120,000 a year of a small fixing that holds a flush distribution box in its niche.

The box's plastic rim, 2 mm thick, lies on the wall round the niche. Measured from the box's middle, the niche ends at 170.5 mm and the rim at 180. The rim has slots 15 long and 4 wide, centred at 169.5, so they open into the gap beside the box. The fixing engages a slot and is fastened to the wall with a 3.9 mm screw, well away from the niche's crumbling edge.

A door frame later covers everything. Over the rim it leaves 5.25 mm from the wall. Further out its hollow gets lower: 5.5 mm at 195 and 4 mm at 197. Nothing may reach beyond 198.

Four of these carry the board and its devices, 105 N together, so 26 N each, downward along the wall. They must also press the rim to the wall. Damp plaster surrounds them.

Thin steel does this in the least height, and galvanising protects it in wet plaster. At this volume the strap is pierced, parted and formed from strip of its finished width, 12 mm, 1.2 thick.

One end is a tongue that drops through the slot to 4 mm behind the rim. The strap then crosses the rim, steps down and ends in a foot at 197 mm. The screw hole, 4.4, is at 191, about 20 mm outside the niche, where its head still fits under the frame.

The step is 1.8 mm, 0.2 less than the rim's thickness. The foot therefore hangs just off the wall until the screw draws it down, and the rim is clamped.

The 26 N act 21.5 mm from the screw. Across the hole that gives 26 x 21.5 / 27.4 = 20 MPa, far below yield. Bends have an inside radius of one thickness.

CAD program (CadQuery, mm):

```python
"""Wall strap."""

from math import radians, tan
import cadquery as cq

WALL = 2
CLEAR_D = 4.4
SLOT_X = 169.5
STRAP_W, STRAP_T, JOGGLE, JOGGLE_ANGLE = 12, 1.2, 1.8, 30
TONGUE_Z, JOGGLE_X, STRAP_HOLE_X, STRAP_END_X = -4, 181, 191, 197

JOGGLE_END_X = JOGGLE_X + JOGGLE / tan(radians(JOGGLE_ANGLE))
MITRE = STRAP_T / 2 * tan(radians(JOGGLE_ANGLE / 2))

# Bend corners (x, z) on the upper and lower sides of the strap
UPPER = [
    (SLOT_X - STRAP_T / 2, WALL + STRAP_T),
    (JOGGLE_X + MITRE, WALL + STRAP_T),
    (JOGGLE_END_X + MITRE, WALL + STRAP_T - JOGGLE),
]
LOWER = [
    (SLOT_X + STRAP_T / 2, WALL),
    (JOGGLE_X - MITRE, WALL),
    (JOGGLE_END_X - MITRE, WALL - JOGGLE),
]

# The tongue drops into a side slot of the rim; the foot is screwed to the wall, under the frame
strap = (
    cq.Workplane("XZ")
    .polyline([
        (SLOT_X - STRAP_T / 2, TONGUE_Z),
        *UPPER,
        (STRAP_END_X, WALL + STRAP_T - JOGGLE),
        (STRAP_END_X, WALL - JOGGLE),
        *reversed(LOWER),
        (SLOT_X + STRAP_T / 2, TONGUE_Z),
    ])
    .close()
    .extrude(STRAP_W / 2, both=True)
)

# Bend radius is 1.5 * STRAP_T at mid-thickness
INNER_R, OUTER_R = STRAP_T, 2 * STRAP_T
for (x, z), radius in zip(
    UPPER + LOWER,
    [OUTER_R, OUTER_R, INNER_R, INNER_R, INNER_R, OUTER_R],
):
    strap = strap.edges(cq.selectors.NearestToPointSelector((x, 0, z))).fillet(radius)

strap = strap.cut(
    cq.Workplane("XY", origin=(STRAP_HOLE_X, 0, 0)).circle(CLEAR_D / 2).extrude(WALL)
)

result = strap
```
